A hollow metal pedestal carries the power connector on top of a motor, and its foot must be watertight against the flat deck, to IP67. The foot's centre lies 4 mm from the connector's axis, toward the shaft end. This part lies in a rebate under the foot, 55 x 51 mm and 1.2 mm deep, open toward the inside. The pedestal's hollow begins at 50 x 46 mm. Outside the rebate a bare metal rim must touch the deck, since it earths the pedestal. Four M3 screws press the pedestal down. Oil and coolant reach the joint, and the deck runs hot, up to about 100 °C. 8,000 are needed a year.

Metal has to meet metal at the rim, so the rebate's depth fixes the squeeze. A 1.5 mm sheet in a 1.2 mm rebate is pressed by 20%, and the rim still lands on the deck.

The frame-shaped gasket is 54.6 x 50.6 mm outside, 0.2 mm clear of the rim all round, so no rubber is trapped under the earth contact. It is 3 mm wide. Of that, 2.3 mm lies under the pedestal's wall, and the rest reaches into the hollow, where it has room to bulge.

Nitrile resists the oil and coolant. A steel-rule die cuts the gasket from sheet, which needs no mould. The outline is drawn 4 mm off the connector's axis, as the foot is.

The model, in build123d:

```python
"""Pedestal gasket. ."""

import math
from build123d import *

DRAFT, CORE_DRAFT = 1, 2  # degrees, outside and on cores
PEDESTAL_L, PEDESTAL_W, PEDESTAL_SHIFT, PEDESTAL_TOP_W, PEDESTAL_CORNER = 56, 52, 4, 42, 2.5
PEDESTAL_H = 28
PEDESTAL_KINK = 13
PEDESTAL_LIP = 0.7
FOOT_RIM = 1.2
FOOT_GASKET_W = 3
FOOT_GASKET_T = 1.5


def slope(height, angle=DRAFT):
    return height * math.tan(math.radians(angle))


def pedestal_level(z, inset):
    """The pedestal's outline at a height, drawn in by a wall or let out for its lip."""
    share = max(0, (z - PEDESTAL_KINK) / (PEDESTAL_H - PEDESTAL_KINK))
    lean = slope(min(z, PEDESTAL_KINK), CORE_DRAFT) * (1 - share)
    length, width = (side + (PEDESTAL_TOP_W - side) * share - 2 * (inset + lean) for side in (PEDESTAL_L, PEDESTAL_W))
    with BuildSketch(Plane.XY.offset(z)) as level:
        with Locations((PEDESTAL_SHIFT * (1 - share), 0)):
            RectangleRounded(length, width, PEDESTAL_CORNER)
    return level.sketch


inset = FOOT_RIM - PEDESTAL_LIP + 0.2
with BuildPart() as gasket:
    extrude(pedestal_level(0, inset), amount=FOOT_GASKET_T)
    extrude(pedestal_level(0, inset + FOOT_GASKET_W), amount=FOOT_GASKET_T, mode=Mode.SUBTRACT)

result = gasket.part
```
